The drone's nose has a twin-lens lamp on each cheek, and each lamp needs a frame that covers the edge of its cut-out and carries it.

The cut-out is about 61 × 29 mm with round ends, in a flat part of the cover about 73 × 37 mm. Take the cover's outer face at the middle of the cut-out as datum. The lamp's two lenses are 20.6 mm across, stand 33 mm apart along the cut-out, and rise 3 mm from this plane. Behind them the lamp has a flat front plate, 56 × 26 mm, which needs a face to be bonded to. The lamp weighs 35 g, draws 10 W and has about 65 cm² of surface in all.

Light must leave freely to 25° off each lens's axis. The part sits in full sun, rain and spray. Volume: 100,000 a year.

Full sun points to ASA, which weathers well unpainted, and the volume to moulding in a plain two-part tool.

The lamp's heat is the weak spot. About 7 of its 10 W stay as heat, and in still air its surface sheds only some 0.065 W/°C. Left lit on the ground, it would settle about 110 °C above the air, and ASA softens near 95 °C. So the lamp's designer is asked for a driver that senses the front plate's temperature and dims the lamp to keep the plate below 80 °C, 15 °C short of softening. In still air at 40 °C that leaves room for 2.6 W of heat, so the lamp then draws only about 3.7 W and shines that much weaker.

The frame is 68 × 34 mm with 16 mm corners. It overlaps the cut-out by about 3.5 mm at the ends and 2.5 mm along the sides, enough for a bead of adhesive. Its flat back takes the lamp's front plate as well, so one face locates both.

It is 3 mm thick, level with the crowns of the lenses, and so shields their edges. Each opening is 21 mm at the back, 0.2 mm clear of the lens all round, and centres it. From there it flares by 30° to 24.5 mm at the front. That clears the 25° beam and also lets the part leave the mould. The outer edge leans 12° for the same reason. Between the openings 8.5 mm of material remains at the front.

The part in FreeCAD (millimetres):

```python
"""Lamp bezel."""

import math
import FreeCAD as App
import Part
from FreeCAD import Vector

SIDES = (1, -1)  # left, right
LAMP_PITCH = 33


def tan(degrees):
    return math.tan(math.radians(degrees))


def oblong(w, h, r, height, taper):
    """A block with rounded corners, standing on z = 0 and narrowing by the taper."""
    inset = height * tan(taper)
    x, y = w / 2, h / 2
    cx, cy = x - r, y - r  # corner centres

    along = Part.Face(Part.makePolygon([
        Vector(-x, -cy, 0),
        Vector(x, -cy, 0),
        Vector(x - inset, -cy, height),
        Vector(-x + inset, -cy, height),
        Vector(-x, -cy, 0),
    ])).extrude(Vector(0, 2 * cy, 0))
    across = Part.Face(Part.makePolygon([
        Vector(-cx, -y, 0),
        Vector(-cx, y, 0),
        Vector(-cx, y - inset, height),
        Vector(-cx, -y + inset, height),
        Vector(-cx, -y, 0),
    ])).extrude(Vector(2 * cx, 0, 0))

    corners = []
    for px, py, turn in [(cx, cy, 0), (-cx, cy, 90), (-cx, -cy, 180), (cx, -cy, 270)]:
        corner = Part.makeCone(r, r - inset, height, Vector(0, 0, 0), Vector(0, 0, 1), 90)
        corner.rotate(Vector(0, 0, 0), Vector(0, 0, 1), turn)
        corner.translate(Vector(px, py, 0))
        corners.append(corner)
    return along.multiFuse([across] + corners).removeSplitter()


bezel = oblong(68, 34, 16, 3, 12)
for side in SIDES:
    bezel = bezel.cut(Part.makeCone(21 / 2, 21 / 2 + 3 * tan(30), 3, Vector(side * LAMP_PITCH / 2, 0, 0)))

result = bezel
Part.show(result)
```
